One piece must hold a small motor and a rotor shaft in mesh, in each arm of a toy quadcopter. Datum: rotor axis, floor z = 0, x outward. Sizes in mm.
- Motor: 7 x 20, front face down at z 6.8, x = -9.6; goes in from above with its 3.75 pinion on.
- Bushes: 3 outside, 2 long; lower from z 8.8, upper ending at z 28.
- Gear: 16.6 across, top z 5.4; hub 3.7, to z 8.6.
- Shell: seat z 18.5, recess 24.8 centred at x = -3; peg 1.5 x 2 high at x = -17.5. The seat is open 17.6 across round the rotor axis and 10 across round the motor's.
- Screws, 1.7: from above at x = -17.5, z 27.6 to 23.5; from below at x = -9.2, y ±7.9, z 18.5 to 22.4.
- Motor leads, paired, 0.7 each, pass 4.6 beside the rear screw.

Loads: 0.42 N lift, 5 mN m, and a 10 N side knock at z 41.2. No glue. 400,000 yearly.

The 9.6 mm centre distance decides the layout: sleeve and bush tube are one ABS moulding, so one mould sets the mesh.

The motor is held by friction. A 6.94 mm seat, 2.5 mm high, and three narrow ribs above it grip the 7 mm can; between the ribs the bore is relieved. The sleeve covers 15.2 mm of the motor and ends in a lip, whose 4.6 mm hole lets the pinion through.

The bushes press into 2.96 mm seats with 0.9 mm of wall round them. The 10 N knock puts 10 x 31.4/17.2 = 18 N on the upper bush. At the flange, 7.5 mm lower, that is about 11 MPa in the tube, low for ABS. The thin flange needs a drop test.

The 1 mm flange has a 24.6 mm ring that centres in the shell. Its bosses take the screws, and slit wings beside the rear one hold the leads. The mould parts under the flange.

CAD program (CadQuery, mm):

```python
"""Motor holder."""

import math
import cadquery as cq

ARM = 107  # centre to rotor shaft
WALL, DRAFT, FINE_DRAFT = 0.9, 1, 0.6
POD_AT = 104
POD_SEAM = 25
PILOT = 1.35
BOSS_D = 3.5
TOP_SCREW_AT = 89.5
TOP_SCREW_Z = 28.5
RING_R = 13.3
LEDGE_Z = 18.5  # seat of the motor holder
CAP_SCREW_R = 10
CAP_SCREW_ANGLE = 128
TAIL_PEG_D, TAIL_PEG_H = 1.5, 2
LANE = 4.6
SLIT_W = 1.3
MODULE = 0.3
PINION_TEETH = 10
GEAR_TEETH = 54
CENTRES = MODULE * (PINION_TEETH + GEAR_TEETH) / 2
GEAR_Z = 3.4
GEAR_HUB_H = 5.2
MOTOR_D = 7
MOTOR_Z = 6.8
END_PLAY = 0.2
BUSH_D, BUSH_L, BUSH_PROUD, BUSH_GRIP = 3, 2, 0.2, 0.04
MOTOR_TUBE_TOP, SHAFT_TUBE_D, SHAFT_TUBE_BORE, FLANGE_T, EAR_TOP = 22, 4.8, 2.2, 1, 23
MOTOR_GRIP, MOTOR_SEAT, MOTOR_RELIEF, GRIP_RIBS, GRIP_RIB_W = 0.06, 2.5, 0.22, 3, 0.6  # the seat and three ribs without draft grip the can over the sleeve's 15 mm
FORK_W, FORK_TOP = 12.4, 21.8  # slit wings on the holder's tail keep the leads off the post and its screw
ADAPTER_Z = 28
LOW_BUSH_Z = GEAR_Z + GEAR_HUB_H + END_PLAY
CAP_SCREWS = [(CAP_SCREW_R * math.cos(math.radians(CAP_SCREW_ANGLE)), s * CAP_SCREW_R * math.sin(math.radians(CAP_SCREW_ANGLE))) for s in (1, -1)]


def post(d, tip, root, at=(0, 0), draft=DRAFT):
    """A drafted boss or core pin, d across at its tip, which widens toward its root; with a negative draft it narrows."""
    height = abs(root - tip)
    way = cq.Vector(0, 0, math.copysign(1, root - tip))
    root_r = d / 2 + height * math.tan(math.radians(draft))
    return cq.Workplane(obj=cq.Solid.makeCone(d / 2, root_r, height, cq.Vector(*at, tip), way))


def bore(d, mouth, floor, at=(0, 0), lead=0.0):
    """A straight hole from its mouth to its floor, with a lead-in."""
    way = math.copysign(1, floor - mouth)
    mouth_points = [(0, mouth), (d / 2 + lead, mouth), (d / 2, mouth + way * lead)] if lead else [(0, mouth), (d / 2, mouth)]
    return (
        cq.Workplane("XZ")
        .polyline([*mouth_points, (d / 2, floor), (0, floor)])
        .close()
        .revolve(360, (0, 0), (0, 1))
        .translate((*at, 0))
    )


def pad(length, width, tip, root, at=(0, 0), draft=DRAFT):
    """A drafted rib, pocket or slot, length x width at its tip, which widens toward its root."""
    grow = abs(root - tip) * math.tan(math.radians(draft))
    plane = cq.Plane(origin=(*at, root), xDir=(1, 0, 0), normal=(0, 0, math.copysign(1, tip - root)))
    return cq.Workplane(plane).rect(length + 2 * grow, width + 2 * grow).extrude(abs(root - tip), taper=draft)


motor, tail, pod_x = (-CENTRES, 0), (TOP_SCREW_AT - ARM, 0), POD_AT - ARM
low, high, tail_top, ring_r = LOW_BUSH_Z + BUSH_PROUD, ADAPTER_Z - BUSH_PROUD, TOP_SCREW_Z - WALL, RING_R - WALL - 0.1
sleeve_d = MOTOR_D + 2 * WALL + 0.45
ears = [(pod_x + x, y) for x, y in CAP_SCREWS]

# flange: a ring that pilots in the pod, and its spokes
holder = cq.Workplane("XY", origin=(pod_x, 0, LEDGE_Z)).circle(ring_r).circle(ring_r - 1.2).extrude(FLANGE_T)
for angle in (-60, 60):
    spoke = cq.Workplane("XY", origin=(0, 0, LEDGE_Z)).box(9.8, 1.6, FLANGE_T, centered=(False, True, False))
    holder = holder.union(spoke.rotate((0, 0, 0), (0, 0, 1), angle))
holder = holder.union(
    cq.Workplane("XY", origin=(ears[0][0], 0, LEDGE_Z)).box(2, 2 * ears[0][1], FLANGE_T, centered=(True, True, False))
)

# motor sleeve and shaft tube
holder = (
    holder.union(post(sleeve_d, LEDGE_Z, MOTOR_Z - WALL, motor, -FINE_DRAFT))
    .union(post(sleeve_d + 0.15, MOTOR_TUBE_TOP, LEDGE_Z, motor))
    .union(post(SHAFT_TUBE_D + 0.3, LEDGE_Z, low, draft=-DRAFT))
    .union(post(SHAFT_TUBE_D + 0.3, LEDGE_Z, high, draft=-DRAFT))
)

# screw posts
holder = holder.union(post(BOSS_D, tail_top, LEDGE_Z, tail, FINE_DRAFT))
for ear in ears:
    holder = holder.union(post(BOSS_D, EAR_TOP, LEDGE_Z, ear))

# tail wings, with two slits which narrow toward their floor
fork = pad(WALL, FORK_W, FORK_TOP, LEDGE_Z, tail)
for s in (1, -1):
    fork = fork.cut(pad(3, SLIT_W, LEDGE_Z + FLANGE_T, POD_SEAM, (tail[0], s * LANE), 2))
holder = holder.union(fork)

# webs between the tubes and the tail post
for length, x, end in (
    (CENTRES, -CENTRES / 2, low + 1),
    (CENTRES, -CENTRES / 2, MOTOR_TUBE_TOP - 0.5),
    (-tail[0] - CENTRES, (tail[0] - CENTRES) / 2, MOTOR_TUBE_TOP - 0.5),
):
    holder = holder.union(pad(length, WALL, end, LEDGE_Z, (x, 0)))

# motor bore, relieved between its grip ribs
relief = post(MOTOR_D + MOTOR_RELIEF, MOTOR_Z + MOTOR_SEAT, MOTOR_TUBE_TOP, motor, FINE_DRAFT)
rib = pad(2, GRIP_RIB_W, MOTOR_TUBE_TOP + 1, MOTOR_Z - 1, (MOTOR_D / 2, 0), FINE_DRAFT)
for i in range(GRIP_RIBS):
    relief = relief.cut(rib.rotate((0, 0, 0), (0, 0, 1), i * 360 / GRIP_RIBS).translate((*motor, 0)))
holder = (
    holder.cut(bore(MOTOR_D - MOTOR_GRIP, MOTOR_TUBE_TOP, MOTOR_Z, motor, 0.35))
    .cut(relief)
    .cut(bore(MOTOR_D - 2.4, MOTOR_Z + 1, 0, motor))
)

# shaft bore and its bush seats
holder = (
    holder.cut(bore(BUSH_D - BUSH_GRIP, low, LOW_BUSH_Z + BUSH_L, lead=0.3))
    .cut(bore(BUSH_D - BUSH_GRIP, high, ADAPTER_Z - BUSH_L, lead=0.3))
    .cut(post(SHAFT_TUBE_BORE, LEDGE_Z, low, draft=FINE_DRAFT))
    .cut(post(SHAFT_TUBE_BORE, LEDGE_Z, high, draft=FINE_DRAFT))
)

# tail screw pilot and peg hole
holder = (
    holder.cut(post(PILOT - 0.12, LEDGE_Z + TAIL_PEG_H, tail_top, tail, FINE_DRAFT))
    .cut(bore(PILOT + 0.05, tail_top, tail_top - 0.4, tail, 0.3))
    .cut(bore(TAIL_PEG_D + 0.15, LEDGE_Z, LEDGE_Z + TAIL_PEG_H + 0.5, tail, 0.3))
)

# cap screw pilots
for ear in ears:
    holder = holder.cut(post(PILOT - 0.07, EAR_TOP, LEDGE_Z, ear)).cut(bore(PILOT, LEDGE_Z, LEDGE_Z + 0.4, ear, 0.3))

result = holder
```
